When the shield tray of a furnace gas head is pushed up by hand, up to 6 mm off centre, a guide at each end has to centre it before the last 8 mm of travel, when the tray's lips meet the head's walls. From the middle of the tray's floor, with the tray home, the head's end walls begin 11.8 mm up and enclose 307.6 x 124.6 mm, with two opposite corners folded to an inside radius of 1.2 mm; two walls, 35.5 to 37 mm on each side of the centre line, run the whole length and end 36.8 mm up, and a plate lies 43.8 mm up; four gas boxes, 7.8 mm high, run out to 153.8 mm at both ends, cover 7 to 39 and 46 to 58.5 mm on each side of the centre line, and must slide lengthwise past the guide as they heat. The tray runs up to some 300 K hotter than the walls, in spent process gas and powder, and 240 guides a year are needed.

A guide that catches a tray 6 mm off centre must lead it in both directions. One plate across the tray's end does this: its top leans inward at 25° over 15 mm, which gives 6.3 mm lengthwise, and tapers by 6 mm at each side. It is laser cut from 1.2 mm 316L, with a single bend, and welded to the tray.

The upright part reaches 20.8 mm above the floor. It is therefore 9 mm inside the end walls when the tray is home, and has already entered when the lips arrive at 8 mm. The leaning top ends 34.6 mm up, 2.2 mm below the lengthwise walls.

The plate is 123.8 mm wide and its outer face stands 152.6 mm from the centre. That leaves 0.4 mm at each side and 1.2 mm at the end. With the face at 153 mm, the end would have 0.8 mm, which the tray's growth uses up at 0.8 / (153 x 17.5e-6) = 299 K above the walls, so nothing would be left in hand. The folded corners are worse: a square edge at 153 mm clears their radius by 0.3 mm when cold, meets it at some 130 K above the walls and would stand 0.45 mm into it at 300 K. At 152.6 mm it would still stand 0.18 mm into it.

Both upright outer edges are therefore bevelled by 0.8 mm at 45°, up to the taper; this is ground on the flat blank, before the bend. At 300 K that leaves 0.4 mm at the end, and 0.07 mm at the sides and in the folded corners.

Four notches let the gas boxes through with 0.2 mm of play, so they are guided but can slide. Five feet remain between and beside them for the welds.

CAD program (build123d, mm):

```python
"""Shield pilot: the guide at one end of the tray (the shield).

Its leaning, tapered top centres the tray in the head's walls (the shroud) before the lips arrive; the ends of the gas boxes (the plenums) slide in its notches.
z = 0 is the underside of the tray's floor, 1.2 below the upper face from which the brief's heights are measured.
"""

from math import cos, radians, sin
from build123d import *

SHROUD_T = 1.2
SHROUD_L, SHROUD_W = 310, 127
INSIDE_X, INSIDE_Y = SHROUD_L / 2 - SHROUD_T, SHROUD_W / 2 - SHROUD_T
LINER_Y = 58.5
NOSE_W = 13
FRAME_T = 1.2
SHIELD_PLAY = 0.5  # on each side of the gas injector's nose, which stands between the inner gas boxes
PILOT_X, PILOT_Y = INSIDE_X - 1.2, INSIDE_Y - 0.4  # gaps to the head's walls when cold: 1.2 at the end, 0.4 at each side
PILOT_BEVEL = 0.8  # keeps the upright outer edges out of the head's folded corners when hot
PILOT_KNEE, PILOT_LEG, PILOT_LEAN, PILOT_TAPER = 22, 15, 25, 6
THIN = 0.8
INNER_PLENUM, OUTER_PLENUM = (NOSE_W / 2 + SHIELD_PLAY, 39), (46, LINER_Y)  # from y, to y
SLIDE_PLAY = 0.2
SCREEN_Z = FRAME_T + THIN
PLENUM_H = 7


def folded(plane, corners, width, t, radius=None):
    """A strip along a mid-line in the plane, centred on it."""
    with BuildPart() as strip:
        with BuildLine(plane) as path:
            FilletPolyline(corners, radius=radius or 1.5 * t)
        start, second = (plane.from_local_coords(c) for c in corners[:2])
        with BuildSketch(Plane(start, x_dir=plane.z_dir, z_dir=second - start)):
            Rectangle(width, t)
        sweep(path=path.line)
    return strip.part


x, lean = PILOT_X - FRAME_T / 2, Vector(-sin(radians(PILOT_LEAN)), 0, cos(radians(PILOT_LEAN)))
tip = Vector(x, 0, PILOT_KNEE) + lean * PILOT_LEG
with BuildPart() as pilot:
    add(folded(Plane.XZ, [(x, FRAME_T), (x, PILOT_KNEE), (tip.X, tip.Z)], 2 * PILOT_Y, FRAME_T))
    with BuildSketch(Plane(tip, x_dir=(0, 1, 0), z_dir=Vector(0, 1, 0).cross(lean))):
        Polygon((PILOT_Y - PILOT_TAPER, 0), (PILOT_Y, FRAME_T - PILOT_LEG), (PILOT_Y, 0), align=None)
        mirror(about=Plane.YZ)
    extrude(amount=FRAME_T, both=True, mode=Mode.SUBTRACT)
    with BuildSketch():  # the bevels; they run out where the top leans away
        Polygon((PILOT_X - 2 * PILOT_BEVEL, PILOT_Y + PILOT_BEVEL), (PILOT_X + PILOT_BEVEL, PILOT_Y - 2 * PILOT_BEVEL),
                (PILOT_X + PILOT_BEVEL, PILOT_Y + PILOT_BEVEL), align=None)
        mirror(about=Plane.XZ)
    extrude(amount=PILOT_KNEE + PILOT_LEG, both=True, mode=Mode.SUBTRACT)
    with BuildSketch(Plane.YZ.offset(x)):
        for a, b in (INNER_PLENUM, OUTER_PLENUM):
            with GridLocations(a + b, 0, 2, 1):
                RectangleRounded(b - a + 2 * SLIDE_PLAY, 2 * (SCREEN_Z + PLENUM_H + SLIDE_PLAY), THIN)
    extrude(amount=FRAME_T, both=True, mode=Mode.SUBTRACT)

result = pilot.part
```
